We need the driven disc of a hand grain mill, 50,000 a year. Measure everything back from the plane of its tooth tops.

It faces a fixed disc 92 mm across, flat outside 74 mm and dished 2.5 mm toward a 43 mm eye, with skewed furrows that lean anticlockwise on their way out, seen on its own face. The driven disc turns clockwise, seen on its teeth. The gap runs from 0 to 2.5 mm. Maize kernels up to 12 mm long come through that eye and must leave at the rim as meal.

The shaft has a 26 mm shoulder, 2 mm back, that the disc is clamped against. From there to 9.8 mm back it is 19.7 mm round with two flats 16.2 mm apart; beyond that it is M16. A disc spring 31.5 mm across presses on the disc from behind with 3 to 4.5 kN, 10.5 mm back. A frame straddles the disc, with its legs 52.5 mm from the axis.

A jam brings 30 N·m, and forced setting 1,500 N. The disc is washed wet and touches food.

The teeth have to stay sharp through wet washing, hence stainless 420, hardened and passivated. Investment casting gives the teeth and the drive socket together; only the tooth tops and both faces of the hub are ground, because they set how true the disc runs.

At 92 mm the disc matches its partner and leaves 6.5 mm to the frame's legs for meal to fall. The face is dished 2.5 mm as well, so 5 mm stays open at the middle even with the discs shut. Fifteen deep furrows crack kernels, 45 cut, and 90 fine teeth finish, with 90 notches at the rim to shed the meal. Their skew crosses the partner's.

The hub is 32 mm across, just enough to seat the 31.5 mm spring, and 8.5 mm thick between shoulder and spring. From it the back slopes out to a rim about 5 mm thick, which saves metal where the load is small. The socket is 20 mm with 16.5 mm across flats: 0.3 mm of play suits a cast hole, and M16 passes through.

The model, in CadQuery:

```python
"""Turning disc."""

import math

import cadquery as cq

BLEND = 3
GRIND = 0.3
DISC_D = 92
RIM_T = 4.5
CONE_T = 8.5
HUB_D = 32
HUB_T = 10.5
HUB_FLARE = 2.5
BAND_D, EYE_D, DISH, HUB_SEAT, HUB_SEAT_D = 74, 43, 2.5, 2, 26
BREAKERS = dict(count=15, inner=(18, 3.7), outer=(32, 1.6), flanks=(0.3, 2.2), skew=18, root=0.6)  # seize and crack whole kernels
CUTTERS = dict(count=45, inner=(28, 1.9), outer=(36.5, 1.2), flanks=(0.3, 1.6), skew=8, root=0.5)
TEETH = dict(count=90, inner=(34.5, 0.9), outer=(44, 0.3), flanks=(0.4, 1.7), skew=8)  # grow shallower toward the outlet
RIM_TEETH = dict(count=90, inner=(43.5, 0.1), outer=(46.5, 1.6), flanks=(0.9, 0.9), skew=0)  # shed the finished meal
DISC_DRIVE = dict(d=20, flats=16.5)


def dish(radius):
    """How far a disc's face lies under its flat band."""
    return DISH * min(max((BAND_D - 2 * radius) / (BAND_D - EYE_D), 0), 1)


def furrows(count, inner, outer, flanks, skew, root=0):
    """A ring of saw-tooth furrows, for a face that looks up from Z = 0. The steep flank bites, and sweeps the grain outward."""
    (r0, depth0), (r1, depth1) = inner, outer
    angle = math.radians(skew)
    start = cq.Vector(r0, 0, -dish(r0) - depth0)
    end = cq.Vector(r1 * math.cos(angle), r1 * math.sin(angle), -dish(r1) - depth1)
    high = 2 * GRIND - min(start.z, end.z)
    corners = [start, start + cq.Vector(0, flanks[0] * high, high), start + cq.Vector(0, -flanks[1] * high, high)]
    section = cq.Face.makeFromWires(cq.Wire.makePolygon(corners, close=True))
    if root:
        section = section.fillet2D(root, [min(section.Vertices(), key=lambda v: v.Z)])
    vee = cq.Solid.extrudeLinear(section, end - start)
    return [vee.rotate(cq.Vector(0, 0, 0), cq.Vector(0, 0, 1), 360 * k / count) for k in range(count)]


seat, back, root = -HUB_SEAT, -HUB_T, HUB_D / 2 + HUB_FLARE

# the dished disc, face up
disc = (
    cq.Workplane("XZ")
    .polyline([
        (HUB_SEAT_D / 2 + 1, -DISH),
        (HUB_SEAT_D / 2, seat),
        (0, seat),
        (0, back),
        (HUB_D / 2, back),
        (root, -CONE_T),
        (DISC_D / 2 - 1, -RIM_T - 0.7),
        (DISC_D / 2, -RIM_T),
        (DISC_D / 2 - 0.3, 0),
        (BAND_D / 2, 0),
        (EYE_D / 2, -DISH),
    ])
    .close()
    .revolve(360, (0, 0, 0), (0, 1, 0))
)
disc = disc.edges("%CIRCLE").filter(lambda e: abs(e.Center().z + CONE_T) < 1e-4).fillet(BLEND)

# its teeth
for ring in (BREAKERS, CUTTERS, TEETH, RIM_TEETH):
    vees = furrows(**ring)
    for k in range(3):
        disc = disc.cut(cq.Compound.makeCompound(vees[k::3]))

# the socket: a round with two flats
socket = cq.Sketch().circle(DISC_DRIVE["d"] / 2).rect(2 * DISC_DRIVE["d"], DISC_DRIVE["flats"], mode="i")
disc = disc.cut(cq.Workplane("XY").placeSketch(socket).extrude(back))

result = disc
```
